- Last gear of a robot's mop drive. Turning forward, it spins the pad; turning backward, it must raise the pad by 12 mm with no other motor.
- Datum: gearcase underside, z 0, on the pad's axis.
- Driving pinion: 12 teeth, module 0.7, 20°, shift +0.3, 23.1 mm away, z 10.9 to 17.4. The wheel under it comes within 7.9 mm of the axis, z 6.9 to 10.9.
- Ball bearing 10 × 19 × 5 at z 1.4 to 6.4.
- The pad's spindle, 6 mm, slides through. Its steel cross pin, 2.5 × 18 mm, has its axis at z 20 when lowest. A spring presses it down with up to 6 N, through a washer of 12 mm that rides on the pin.
- A one-way clutch stops the spindle from turning backward.
- Above z 17.8 a fixed bore surrounds the gear, up to z 35. It is 19.45 mm wide at its mouth and narrows by 0.5° a side to 19.15 mm.
- 0.2 N m at 180 rpm, peaks of 0.8. Damp.
- 50,000 a year; tools without unscrewing cores.

When the motor reverses, the clutch holds the spindle while this gear keeps turning. A slope under the cross pin therefore lifts the pad. I put two helical ramps on top of the gear, so both ends of the pin are carried.

Each ramp rises 12 mm in 135 degrees. Two posts stand in the remaining 45 degrees each; at 8 mm radius the pin's own thickness takes 18 of these, so a post is 27 degrees wide there. Forward, they drive the pin and the pad floats on its spring; in reverse, their backs end the lift. At 0.8 N m each post takes 0.8 / (2 × 0.008) = 50 N. The ramps are open above, so the tool simply pulls off along the axis.

Acetal suits the sliding pin and the damp. The distance of 23.1 mm gives 54 teeth, with a shift of −0.3 to match the pinion.

The cam sleeve is 19.2 mm across at its foot, tapers to 18.9 mm as the fixed bore does, and runs in that bore. Its hollow of 12.8 mm lets the washer through. Below the teeth, a hub of 12.6 mm passes the neighbouring wheel, and a journal of 10.08 mm presses into the bearing. The web is thinned to 2.6 mm.

CAD program (build123d, mm):

```python
"""Left mop gear. The output gear, with two helical ramps between two posts. Forward, the posts drive both ends of the cross pin, and the pad floats on its spring.
In reverse the one-way clutch holds the spindle: the pin climbs the ramps until it meets the posts' backs, and the rise in current stops the motor."""

import functools
import math
from build123d import *

DRAFT, STEEP = 1, 0.5  # degrees: usual, and on deep walls
MODULE, SHIFT, BACKLASH = 0.7, 0.3, 0.12
OUTPUT_T = 54
LEVEL_3 = (11.7, 17.2)
RUN = 0.15
BEARING_BORE = 10
BEARING_W = 5
MOP_LIFT = 12
CAM_TURN = 135
CAM_Z = 20
CAM_R0 = 6.4
CAM_R1 = 9.6
CAM_LEAD, CAM_TOP_Z = MOP_LIFT * 360 / CAM_TURN, CAM_Z + MOP_LIFT + 2
SPINDLE_D = 6
CROSS_PIN_D = 2.5


def polar(r, angle, about=(0, 0)):
    return about[0] + r * math.cos(math.radians(angle)), about[1] + r * math.sin(math.radians(angle))


def disc(d, at=(0, 0)):
    with BuildSketch() as s:
        with Locations(at):
            Circle(d / 2)
    return s.sketch


def ring(outer, inner, at=(0, 0)):
    return disc(outer, at) - disc(inner, at)


def polygon(points, r=0):
    """A polygon, with one corner radius or one for each corner."""
    with BuildSketch() as s:
        Polygon(*points, align=None)
        for point, radius in zip(points, r if isinstance(r, list) else [r] * len(points)):
            if radius:
                fillet(s.vertices().sort_by_distance((*point, 0))[0], radius)
    return s.sketch


@functools.cache
def gear(teeth, shift):
    """Involute teeth of 20 degrees, one of them on +x."""
    pitch = MODULE * teeth / 2
    base, tip, root = pitch * math.cos(math.radians(20)), pitch + MODULE * (1 + shift), pitch - MODULE * (1.25 - shift)
    thickness = MODULE * (math.pi / 2 + 2 * shift * math.tan(math.radians(20))) - BACKLASH

    def half(r):
        involute = lambda a: math.tan(a) - a
        return math.degrees(thickness / (2 * pitch) + involute(math.radians(20)) - involute(math.acos(min(base / r, 1))))

    low = max(base, root)
    radii = (low, low + 0.45 * (tip - low), tip)
    edges = []
    for k in range(teeth):
        a, b = 360 * k / teeth, 360 * (k + 1) / teeth
        gap = [polar(low, a + half(low)), polar(root, a + half(low)), polar(root, b - half(low)), polar(low, b - half(low))]
        gap = gap if base > root else gap[1:3]
        edges.append(Edge.make_three_point_arc(*(polar(r, a - half(r)) for r in radii)))
        edges.append(Edge.make_line(polar(tip, a - half(tip)), polar(tip, a + half(tip))))
        edges.append(Edge.make_three_point_arc(*(polar(r, a + half(r)) for r in reversed(radii))))
        edges += [Edge.make_line(p, q) for p, q in zip(gap, gap[1:])]
    return Sketch([Face(Wire(edges))])


SKETCH_PLANES = {"X": (Plane.YZ, 1), "Y": (Plane.XZ, -1), "Z": (Plane.XY, 1)}


def prism(outline, start, end, draft=DRAFT, axis="Z"):
    """An extrusion along an axis that has the outline at start and narrows toward end by the draft."""
    plane, sign = SKETCH_PLANES[axis]
    plane = plane.offset(sign * start)
    run, solids = plane.z_dir * sign * (end - start), []
    for face in outline.faces():
        solid = Solid.extrude(plane * face, run)
        if draft:
            walls = [f for f in solid.faces() if abs(f.normal_at().dot(plane.z_dir)) < 0.5]
            solid = solid.draft(walls, Plane(plane.origin, z_dir=run), draft)
        solids.append(solid)
    return solids


def pad(outline, start, end, draft=DRAFT, axis="Z"):
    add(prism(outline, start, end, draft, axis))


def pocket(outline, start, end, draft=DRAFT, axis="Z"):
    add(prism(outline, start, end, draft, axis), mode=Mode.SUBTRACT)


def output_wheel():
    pad(gear(OUTPUT_T, -SHIFT), *LEVEL_3, 0)
    pocket(ring(31, 13), LEVEL_3[0], LEVEL_3[1] - 2.6)


MOP_BEARING_Z = 1.4
hand = 1

lead_in, r, post = 20, CROSS_PIN_D / 2, 180 - CAM_TURN
with BuildPart() as p:
    pad(ring(2 * CAM_R1, 2 * CAM_R0), LEVEL_3[1], CAM_TOP_Z, STEEP)
    under_pin = lambda radius: CAM_Z - CAM_LEAD * lead_in / 360 - r * math.hypot(1, CAM_LEAD / (2 * math.pi * radius))
    rails = [Edge.make_helix(CAM_LEAD, CAM_LEAD * (CAM_TURN + 2 * lead_in) / 360, radius, (0, 0, under_pin(radius))).rotate(Axis.Z, -lead_in) for radius in (CAM_R0 - 0.4, CAM_R1 + 0.4)]
    above = Solid.extrude(Face.make_surface_from_curves(*rails), (0, 0, 2 * MOP_LIFT))
    apex = polar(r / math.sin(math.radians(post / 2)), -post / 2)
    posts = [Rot(0, 0, turn) * solid for turn in (0, 180) for solid in prism(polygon([apex, polar(20, -post, apex), polar(20, 0, apex)]), LEVEL_3[1] - 2, CAM_TOP_Z + 30, STEEP)]
    with PolarLocations(0, 2):
        add(above.cut(*posts), mode=Mode.SUBTRACT)
    if hand < 0:
        mirror(about=Plane.XZ, mode=Mode.REPLACE)
    output_wheel()
    pad(disc(12.6), LEVEL_3[0], MOP_BEARING_Z + BEARING_W, STEEP)
    pad(disc(BEARING_BORE + 0.08), MOP_BEARING_Z + BEARING_W, MOP_BEARING_Z, 0)
    pocket(disc(SPINDLE_D + RUN), MOP_BEARING_Z, CAM_Z, -STEEP)

result = p.part
```
